Below each pole of a 415 V breaker, coils surround the live conductor, and arc gas must get past them to the terminal chamber. Datum: the conductor's axis, at the upper face of a partition that this part forms; X across, Y up along the conductor, Z forward.
- Conductor: 24 x 8 mm, 630 A, to be insulated from the coils.
- The case has a groove for the partition, 36.3 mm wide and 2.4 mm thick at the rear, widening to 37.8 and 3.9 mm at the front, from Z −48 to 23. No gas may pass round it.
- The pole's cassette begins at Y 59.8. It has two sockets, 4 mm deep: at least 28 x 11.9 mm at Z 0, and 28.8 x 12.2 mm at Z −40.15, where the gas comes out.
- Sensing coil round the conductor: 40 mm outside, 30.7 mm bore, from Y 7.8 to 15.8. It needs a seat.
- Transformer core: from Y 31.3 to 43.3, with an opening of 28.4 x 12.3 mm in front of its coil, which lies from Y 19.4 to 55.2 and from Z −33.95 to −6.15.
- 40,000 a year.

Insulating the conductor, leading the gas past the coils and closing the chamber could take three parts, with a joint for gas to leak through at each. I make them one piece, injection moulded in flame-retardant, glass-filled PBT.

The partition is a plate of 36 x 70.9 mm, 2.2 mm thick, that drops into the case's groove. Two tubes rise from it by 63.6 mm and enter the cassette's sockets by 3.8 mm, so neither tube's seam is an open gap.

The groove widens toward the front, where a plain plate would leave gaps for gas of 0.85 mm on each face and 0.9 mm at each edge. So the plate's side edges, from 16 mm off its middle outward, widen with the groove, to 3.7 mm thick and 37.5 mm across at the front. That leaves the play it needs to drop in, 0.1 mm on each face and 0.15 mm at each edge, and the gas itself presses the partition against the groove's upper face.

The front tube is the insulation. It is 28.9 x 12.8 mm at the partition, and its draft brings it to 28.2 x 12.1 mm at the transformer, just inside the core's opening. Its bore is cored from both ends and is narrowest where they meet, at 24.5 x 8.4 mm, so the 24 x 8 mm bar still passes.

The rear tube carries the gas. At its narrowest it has 25.3 × 8.6 = 218 mm². With its front wall 0.2 mm further forward it would have 223 mm², but near Y 27 its front corners would stand 0.1 mm into the place of the transformer's coil. Where the wall is now, they clear the coil by 0.09 mm.

A 2 mm rib with a step seats the sensing coil 7.8 mm above the partition and centres it in its bore.

The part in OpenSCAD (millimetres):

```openscad
// Conductor sleeve. Two tubes reach from a bulkhead into the cassette: one insulates the load conductor, the other leads the arc's gas past the coils. From the brief's datum, Y here runs forward and Z down the conductor.

$fn = 96;

DRAFT = 0.6;
FLOOR = 3;
BASE_Z = 74;
BULKHEAD_Y = -101.8;
BULKHEAD_T = 2.2;
SLEEVE_L = 63.6;
DUCT_Z = 10.85;
SENSOR_Y = -94;
SENSOR = [40, 30.7, 8];
ROTOR_Z = 33;
BAR_T = 8;
BAR_V = 14;
LOAD_Z = ROTOR_Z + BAR_V + BAR_T / 2;
SLEEVE_TUBES = [[0, 14.45, 6.4], [DUCT_Z - LOAD_Z - 0.1, 14.85, 6.5]];  // place, half width and half height; the rear one's front wall clears the transformer's coil

seat = BULKHEAD_Y - SENSOR_Y;
outer = SENSOR[0];
bore = SENSOR[1];
width = SENSOR[2];
wall = 1.85;
corner = 2;
eps = 0.01;

// A box from z0 to z1, narrowing as it goes.
module block(x0, x1, y0, y1, z0, z1) {
    size = [x1 - x0, y1 - y0];
    height = abs(z1 - z0);
    loss = 2 * height * tan(DRAFT);
    translate([(x0 + x1) / 2, (y0 + y1) / 2, z0])
        mirror([0, 0, z1 < z0 ? 1 : 0])
            linear_extrude(height = height, scale = [1 - loss / size[0], 1 - loss / size[1]])
                square(size, center = true);
}

// A tube's outside, with rounded corners, narrowing away from the bulkhead.
module tube(x, high) {
    hull()
        for (i = [-1, 1], j = [-1, 1])
            translate([i * (x - corner), j * (high - corner), -SLEEVE_L])
                cylinder(h = SLEEVE_L, r1 = corner - SLEEVE_L * tan(DRAFT), r2 = corner);
}

// A tube's inside, narrowing from both ends to the middle.
module passage(x, high) {
    middle = (BULKHEAD_T - SLEEVE_L) / 2;
    for (end = [BULKHEAD_T, -SLEEVE_L]) {
        over = sign(end - middle) * eps;
        block(wall - x, x - wall, wall - high, high - wall, end + over, middle - over);
    }
}

// The partition, whose side edges widen toward the front with the case's groove.
module partition() {
    rear = FLOOR - LOAD_Z;
    front = BASE_Z - LOAD_Z - 0.1;
    more = 0.75;  // what each face and edge gains at the front
    difference() {
        hull() {
            block(-18, 18, rear, rear + 1, -eps, BULKHEAD_T + eps);
            for (z = [-more, BULKHEAD_T + more])
                block(-18 - more, 18 + more, front - 1, front, 0, z);
        }
        block(-16, 16, rear - 1, front + 1, -1, 0);  // between the edges the plate stays flat
        block(-16, 16, rear - 1, front + 1, BULKHEAD_T + 1, BULKHEAD_T);
    }
}

difference() {
    union() {
        partition();
        block(-1, 1, 1 - outer / 2, outer / 2 - 1, 0, seat);  // seat of the sensing coil
        block(-1, 1, -bore / 2, bore / 2, 0, seat - width);
        for (t = SLEEVE_TUBES)
            translate([0, t[0], 0])
                tube(t[1], t[2]);
    }
    for (t = SLEEVE_TUBES)
        translate([0, t[0], 0])
            passage(t[1], t[2]);
}
```
